Please design the pad that stands between a laboratory balance and the bench, at the end of a motor-driven levelling screw. The screw turns; the pad must not, or it would scrub the bench and walk the balance about.

The screw's lower end, on the pad's axis, with z in mm above the bench: a flat tip 3 across at z 1.6; a bulb 6 across from z 2 to 3.2; a neck 4.6 across up to z 4.5; a collar 9 across up to z 5.5. The tip is greased. The pad goes on by hand and has to stay on when the balance is carried.

At the lowest setting the chassis comes down to z 5.5 all round the screw.

One pad may have to take 78 N, when someone leans on the front of the balance. Benches are smooth, and get wiped with water and 70% ethanol. Rooms are at 5 to 40 °C. We need 6,000 a year.

The pad must grip the bench, snap over a bulb and let the screw turn inside it. A soft plastic does all three in one piece, so it is injection-moulded in TPU.

The socket is 6.3 mm wide with a 5.0 mm throat. The 6 mm bulb stretches the throat on its way in and is then held behind it. The mould's core comes out the same way, but the steel that forms the hollow round the socket must be drawn first, so that the wall can spread. The throat widens to 6.4 mm at the top to lead the bulb in, because the bulb's edge is square: with a 5.6 mm top it would land on the lip, 0.2 mm too wide all round.

The pad touches the bench over a 14 mm circle. Friction there acts at a mean radius of about 4.7 mm, against 1 mm under the screw's tip, so the tip slips first and the pad stays still. At 78 N the bench pressure is 78 / 154 = 0.5 MPa. Under the tip it is 78 / 7.1 = 11 MPa, and a soft TPU gives there until the collar, 0.15 mm above the lip, lands and shares the load. The collar then rubs at a mean radius of just under 4 mm, so grease its underside as well as the tip.

Outside the circle the underside rises 1.5 mm to a 27 mm rim. A ring-shaped hollow from above keeps thick sections out of the moulding. The top is at 5.3 mm, 0.2 mm below the chassis at its lowest.

The part in build123d (millimetres):

```python
"""Foot."""

from build123d import *

FOOT_D = 27
FOOT_H = 5.5
PIVOT_Z = 1.6
BULB_D = 6
BULB_Z = (2, 3.2)
SPINDLE_NECK = 4.6
SPINDLE_COLLAR = (9, 4.5)


def outline(points):
    """A polygon in the open sketch; a third number rounds that corner."""
    with BuildLine() as line:
        FilletPolyline(*[p[:2] for p in points], radius=[p[2] if len(p) > 2 else 0 for p in points], close=True)
    return make_face(line.edges())


def turned(points):
    with BuildPart() as piece:
        with BuildSketch(Plane.XZ):
            outline(points)
        revolve()
    return piece.part


FOOT_CORE = [(11.4, FOOT_H - 0.2), (11.2, 2.8, 0.6), (6.8, 2.2, 0.6), (6.6, FOOT_H - 0.2)]  # cored out from above

top, lip, recess = FOOT_H - 0.2, (BULB_Z[1] + 0.15, SPINDLE_COLLAR[1] - 0.15), SPINDLE_COLLAR[0] / 2 + 0.3

result = turned([(0, 0), (7, 0), (FOOT_D / 2, 1.5, 1.5), (FOOT_D / 2 - 0.2, top, 1.5), *FOOT_CORE, (recess, top), (recess, lip[1]), (BULB_D / 2 + 0.2, lip[1]),  # wider than the bulb, to lead it in
               (SPINDLE_NECK / 2 + 0.2, lip[0]), (BULB_D / 2 + 0.15, lip[0]), (BULB_D / 2 + 0.15, PIVOT_Z), (0, PIVOT_Z)])
```
